The robot's battery must come out downward, with nobody reaching inside. This part closes the opening under it and carries it.

Take the battery's middle as datum, x forward. The battery weighs 10 kg, has a stiff aluminium case, measures 350 × 320 mm, and has four M5 threads in its underside at x = ±150, y = ±145. The opening in the steel tub's floor is 356 × 326 mm. Six M5 nuts sit in that floor at x = −150, 0 and 150, y = ±176. The floor is flat to 190 mm on each side and to 192 mm ahead.

Allow three times the battery's weight on bumps. Water and grit are thrown at it from the road, and ground clearance matters, so keep it shallow. We need 30 a year.

A flat plate is the shallowest thing that can do this. I laser-cut it from 2 mm 5052-H32, which resists road water and stays light in the hand with the battery on it.

It measures 374 × 370 mm with 12 mm corners. That overlaps the opening by 9 mm at the ends and 22 mm at the sides, where the six screws need an edge, and it stays on the flat of the floor.

The battery's own case is stiff, so the plate does not have to span the opening. Load passes from the battery screws to the tub screws over only 31 mm. With 294 N on bumps, each side bends by 147 N × 31 mm = 4.6 N·m, about 18 MPa over the full width. All ten holes are 5.5 mm, so that M5 screws find both the battery and the tub without reaming.

The part in build123d (millimetres):

```python
"""Belly plate. The battery stands on it, and comes out downward with it.
Here the battery's middle is at x = 138, y = 0. z runs up from the ground, and the plate's top is at 216."""

import math
from build123d import *

TUB_FLOOR = 216
BATTERY_AT = 138
BATTERY_SIZE = (350, 320, 76)
BATTERY_SCREWS = (300, 290)
BELLY_T, BELLY_SCREWS = 2, [(BATTERY_AT + x, y) for x in (-150, 0, 150) for y in (-176, 176)]
CLEAR = {3: 3.4, 4: 4.5, 5: 5.5, 6: 6.6, 8: 9}
CUT = Mode.SUBTRACT
UP = (0, 0, 1)


def corners(length, width):
    return [(i * length / 2, j * width / 2) for i in (-1, 1) for j in (-1, 1)]


def outline(points):
    """A face through corners (u, v), or (u, v, radius) where they are rounded."""
    spots, stops, edges = [Vector(p[0], p[1]) for p in points], [], []
    for k, (point, here) in enumerate(zip(points, spots)):
        radius = point[2] if len(point) > 2 else 0
        if not radius:
            stops.append((here, None, here))
            continue
        back, on_ = (spots[k - 1] - here).normalized(), (spots[(k + 1) % len(spots)] - here).normalized()
        half = math.acos(back.dot(on_)) / 2
        reach = radius / math.tan(half)
        stops.append((here + back * reach, here + (back + on_).normalized() * (radius / math.sin(half) - radius), here + on_ * reach))
    for (start, middle, end), following in zip(stops, stops[1:] + stops[:1]):
        if middle is not None:
            edges.append(Edge.make_three_point_arc(start, middle, end))
        if (following[0] - end).length > 1e-6:
            edges.append(Edge.make_line(end, following[0]))
    return Face(Wire(edges))


def panel(u0, u1, v0, v1, radius=0):
    return outline([(u0, v0, radius), (u1, v0, radius), (u1, v1, radius), (u0, v1, radius)])


def along_z(face, z0, z1, mode=Mode.ADD):
    """Extrudes an (x, y) sketch."""
    extrude(Plane.XY.offset(z0) * face, z1 - z0, dir=UP, mode=mode)


def rounds(diameter, places, start, end, mode=Mode.ADD):
    """A round boss, or with CUT a hole, along the z of each place."""
    with Locations(*[place * Pos(0, 0, (start + end) / 2) for place in places]):
        Cylinder(diameter / 2, abs(end - start), mode=mode)


def round_z(diameter, spots, z0, z1, mode=Mode.ADD):
    rounds(diameter, [Pos(x, y) for x, y in spots], z0, z1, mode)


def battery_plan(longer, wider):
    x, y = BATTERY_SIZE[0] / 2 + longer, BATTERY_SIZE[1] / 2 + wider
    return panel(BATTERY_AT - x, BATTERY_AT + x, -y, y, 12)


with BuildPart() as part:
    along_z(battery_plan(12, 25), TUB_FLOOR - BELLY_T, TUB_FLOOR)
    round_z(CLEAR[5], BELLY_SCREWS + [(BATTERY_AT + x, y) for x, y in corners(*BATTERY_SCREWS)], TUB_FLOOR - BELLY_T, TUB_FLOOR, CUT)

result = part.part
```
